This part links an air cylinder's rod to the crank that tilts a stone slab, pushing with up to 9.8 kN and pulling with 9.2 kN. The rod ends in an M27 x 2 thread, 54 mm long, with a 13.5 mm locknut; at the other end, nominally 91 mm from the rod's shoulder, the part holds a spherical bearing with a 42 mm outer ring, 16 mm wide, on a 25 mm pin between two crank plates 48 mm apart. The distance must be adjustable by a few millimetres at assembly, the crank's welded fork may be slightly out of square, and 100 a year are needed for wet, dusty yards.

A flat bar of S355, 40 x 55 mm, already has the outline I need, so the part is sawn to 103 mm, bored and tapped. In the 48 mm fork the 40 mm width leaves 4 mm on each side, so the eye finds its own line.

The bearing is pressed in from one side of a 42 mm bore, against a shoulder with a 37 mm hole, and sits in the middle of the width. Beside it stands 6.5 mm of steel, and 9 mm at the shoulder. That is 580 mm² in all: 9.2 kN of pull makes 16 MPa.

The M27 x 2 thread is 41 mm deep. With the locknut on, about 38 mm of rod goes in, and the rest is for adjustment. The drilled hole stops 10 mm short of the bearing's bore, so that the rod can never press on the bearing.

CAD program (build123d, mm):

```python
"""Rod eye."""

from functools import cache
from build123d import *

PITCH = {3: 0.5, 4: 0.7, 5: 0.8, 6: 1, 8: 1.25, 12: 1.75, 27: 2}
PIVOT_Y, PIVOT_Z = -46, 738
CRANK_Y, CRANK_Z = -73, 139  # the crank pin: its lever is 79 mm with the slab flat and 130 mm with it upright
TILT_BACK = 7  # empty, the lifter hangs 6.3 degrees handle down: the tilt runs this far past flat, to level the pads
SHORTEST, PIN_SPAN, LONGEST = ((Vector(0, CRANK_Y, CRANK_Z).rotate(Axis.X, tilt) - Vector(0, PIVOT_Y, PIVOT_Z)).length for tilt in (-TILT_BACK, 0, 90))
ROD_DRAWN = PIN_SPAN - SHORTEST
CYLINDER_L = 385
CLEVIS_REACH = 50
ROD_OUT = 65
ROD_THREAD = 27
ROD_SHOULDER = CLEVIS_REACH + CYLINDER_L + ROD_OUT + ROD_DRAWN
ROD_EYE, ROD_EYE_W, ROD_EYE_END, ROD_EYE_TAP, LOCKNUT_GAP = 55, 40, 28, 41, 16  # the eye screws in or out until the stroke ends with the plates upright
BEARING_D = 42
BEARING_W = 16
BEARING_SHOULDER_D = 37
ROD_EYE_TOP = PIN_SPAN - ROD_SHOULDER - LOCKNUT_GAP
BASE = (Align.CENTER, Align.CENTER, Align.MIN)
X, Y, Z = Vector(1, 0, 0), Vector(0, 1, 0), Vector(0, 0, 1)
CUT = Mode.SUBTRACT


def frame(origin, z_dir=Z, x_dir=None):
    return Location(Plane(origin=origin, z_dir=z_dir, x_dir=x_dir or (Y if abs(Vector(z_dir).X) > 0.9 else X)))


def rod(d, z0, z1, mode=Mode.ADD):
    with Locations((0, 0, z0)):
        Cylinder(d / 2, z1 - z0, align=BASE, mode=mode)


def block(x0, x1, y0, y1, z0, z1, mode=Mode.ADD):
    with Locations((x0, y0, z0)):
        Box(x1 - x0, y1 - y0, z1 - z0, align=Align.MIN, mode=mode)


def drill_depth(thread_depth, pitch):
    return thread_depth + 1.5 * pitch + 0.1


def blind_tap(d, pitch, depth, core=None):
    """A tapped blind hole that goes down from the current place."""
    rod(d, -depth, 0, CUT)
    rod(core or d - pitch, -drill_depth(depth, pitch), 0, CUT)


@cache
def make_rod_eye():
    with BuildPart() as part:
        block(-ROD_EYE_W / 2, ROD_EYE_W / 2, -ROD_EYE / 2, ROD_EYE / 2, -ROD_EYE_END, ROD_EYE_TOP)
        with Locations(frame((0, 0, 0), X)):
            rod(BEARING_SHOULDER_D, -ROD_EYE_W, 0, CUT)
            rod(BEARING_D, -BEARING_W / 2, ROD_EYE_W, CUT)
        with Locations((0, 0, ROD_EYE_TOP)):
            blind_tap(ROD_THREAD, PITCH[ROD_THREAD], ROD_EYE_TAP)
    return part.part


result = make_rod_eye()
```
